Through the turning base of a welding robot runs a bundle of cables 40 mm across, which twists ±168°, and this part must keep it apart from the grease round it. It stands still and is fixed from below to a flat face, the datum, which has six M4 threads on a 70 mm circle and a 55.03 mm bore with an O-ring at its mouth. Other screw heads leave a circle of 83 mm free on that face.

Above it, parts with bores of 57 mm and more surround it, and some of them turn. A 55 mm lip seal runs on it from 136 to 144 mm above the datum, at up to 27 rpm, and a plastic edge guard pushes over its last 6 mm. Yearly need: 400.

The seal and the bore fix the outside at 55 mm. A bore of 50 mm leaves 5 mm all round the bundle and a wall of 2.5 mm, which is enough because the tube carries no load but the seal's drag.

The lip runs on the steel at π × 0.055 m × 27/60 = 0.08 m/s. That is slow, so C45 will do without hardening. But the fine spiral that turning leaves would carry grease past the lip, so the tube is plunge-ground to Ra 0.2 to 0.8 µm where the seal runs, 136 to 144 mm above the datum. Hollow bar saves boring out a solid one.

A flange of 80 mm fits inside the free circle of 83. It is 4 mm thick and has six 4.5 mm holes on the 70 mm circle. It also closes the O-ring's groove.

The tube ends 152 mm above the datum, 8 mm past the seal, which leaves room for the edge guard. Both mouths of the bore are chamfered, so the cables can be drawn in without being cut.

The tube's outer top edge can cut the seal, which has to pass over it: the 0.5 mm chamfer there starts at 54 mm, and a 55 mm seal needs a lead-in from about 51. So long a taper would leave the rim no thickness and the edge guard little grip. The seal therefore goes on over a smooth fitting cap that covers the edge. Above the rim it widens from 51 to 55.6 mm over 10 mm; below, a skirt 0.25 mm thick reaches 5 mm down round the tube. That passes the bores of 57 mm and ends 3 mm above the seal's place, so the cap can then be lifted off. The edge guard goes on after that. The cap is a tool that the fitters keep and grease for each robot, so the program below builds only the tube.

CAD program (OpenSCAD, mm):

```openscad
// Cable tube. z points up, and the brief's datum lies at z = 240.

$fn = 96;
eps = 0.01;

LEAD = 0.5;  // lead-in chamfer of seats and pilots
CLEAR = 4.5;  // M4

// A bolt circle.
module ring(d, count, start = 0) {
    for (k = [0 : count - 1])
        rotate([0, 0, start + 360 * k / count])
            translate([d / 2, 0, 0])
                children();
}

PEDESTAL_TOP = 245;
TUBE_D = 55;
TUBE_BORE = 50;
TUBE_TOP = 384;

FLANGE_LOW = PEDESTAL_TOP - 5;
FLANGE_D = 80;
FLANGE_T = 4;
bottom = FLANGE_LOW - FLANGE_T;
top = TUBE_TOP + 8;

// The top's chamfer is too short to lead the lip seal in: the seal goes on over a fitting cap, which is a tool
module section() {
    polygon([
        // outside
        [FLANGE_D / 2 - LEAD, bottom],
        [FLANGE_D / 2, bottom + LEAD],
        [FLANGE_D / 2, FLANGE_LOW - LEAD],
        [FLANGE_D / 2 - LEAD, FLANGE_LOW],
        [TUBE_D / 2, FLANGE_LOW],
        [TUBE_D / 2, top - LEAD],
        [TUBE_D / 2 - LEAD, top],
        // bore
        [TUBE_BORE / 2 + LEAD, top],
        [TUBE_BORE / 2, top - LEAD],
        [TUBE_BORE / 2, bottom + LEAD],
        [TUBE_BORE / 2 + LEAD, bottom]
    ]);
}

difference() {
    rotate_extrude()
        section();
    translate([0, 0, bottom - eps])
        ring(70, 6, 30)
            cylinder(d = CLEAR, h = FLANGE_T + 2 * eps);
}
```
